Five bearers cross the base of a long 3D printer and hold up its bed plate; at two machines a year that makes ten. Each one fits between two side members whose facing sides are 500 mm apart and 45 mm high, with a 10 mm slot at mid-height and a 9 mm key hole through the member on the bearer's axis. Measured from the bearer's middle, the bed is pulled down by an M5 screw at 200 mm to either side and stands on two M6 jack screws beside each, 13 mm off the axis, on a face level with the side members' tops; the worst load is 225 N, when a heavy print stands over one bearer, and the jack screws' footing should move less than 0.05 mm.

The bearer needs a slot along its top for the bed's nuts, a firm face beside it, and ends that can be drawn against the side members. Slotted 45 × 45 profile in aluminium 6063-T6 has all three, so it is only sawn to 500 mm and tapped.

Each end has an M8 thread 20 mm deep in the core. An end fastener sits there with its plate in the side member's slot, and is tightened through the key hole. The bearer itself needs no cross holes.

The jack screws stand over the wall beside the slot, which runs from 11.5 to 13 mm off the axis, so they don't press on a free lip.

The load enters 50 mm from each end. The four hollow corners alone give about 70,000 mm⁴, and 112 N at each place then lowers the footing by about 0.013 mm.

CAD program (OpenSCAD, mm):

```openscad
// Bed bearer.

$fn = 96;
eps = 0.01;

SIDES = [-1, 1];
P = 45;
PROFILE_CORNER = 3;
SLOT_W = 10;
SLOT_LIP = 3;
SLOT_ROOM = 23;
SLOT_FLOOR = 7;  // the floor is measured from the core
// the light series
WEB_OFFSET = 1.3;
SKIN = 1.6;
CORNER_VOID = 7.9;
CORE_D = 6.8;
END_TAP = 20;
TAP_D = 8;
BASE_Y = 295;
BEARER_L = 2 * (BASE_Y - P);

module rounded_square(size, r) {
    offset(r = r) offset(delta = -r) square(size, center = true);
}

module slot() {
    lip = P / 2 - SLOT_LIP;
    room = SLOT_ROOM / 2;
    polygon([
        [SLOT_W / 2, P / 2 + eps],
        [SLOT_W / 2, lip],
        [room, lip],
        [room, room + WEB_OFFSET],
        [SLOT_FLOOR - WEB_OFFSET, SLOT_FLOOR],
        [-(SLOT_FLOOR - WEB_OFFSET), SLOT_FLOOR],
        [-room, room + WEB_OFFSET],
        [-room, lip],
        [-SLOT_W / 2, lip],
        [-SLOT_W / 2, P / 2 + eps]
    ]);
}

// 45 x 45
module profile_section() {
    void = P / 2 - SKIN - CORNER_VOID / 2;
    difference() {
        rounded_square(P, PROFILE_CORNER);
        for (a = [0, 90, 180, 270])
            rotate(a) slot();
        for (s = SIDES, t = SIDES)
            translate([s * void, t * void])
                rounded_square(CORNER_VOID, PROFILE_CORNER - SKIN);
        circle(d = CORE_D);
    }
}

difference() {
    rotate([90, 0, 90])
        linear_extrude(height = BEARER_L, center = true)
            profile_section();
    for (s = SIDES)
        translate([s * BEARER_L / 2, 0, 0])
            rotate([0, -s * 90, 0])
                translate([0, 0, -eps])
                    cylinder(d = TAP_D, h = END_TAP + eps);
}
```
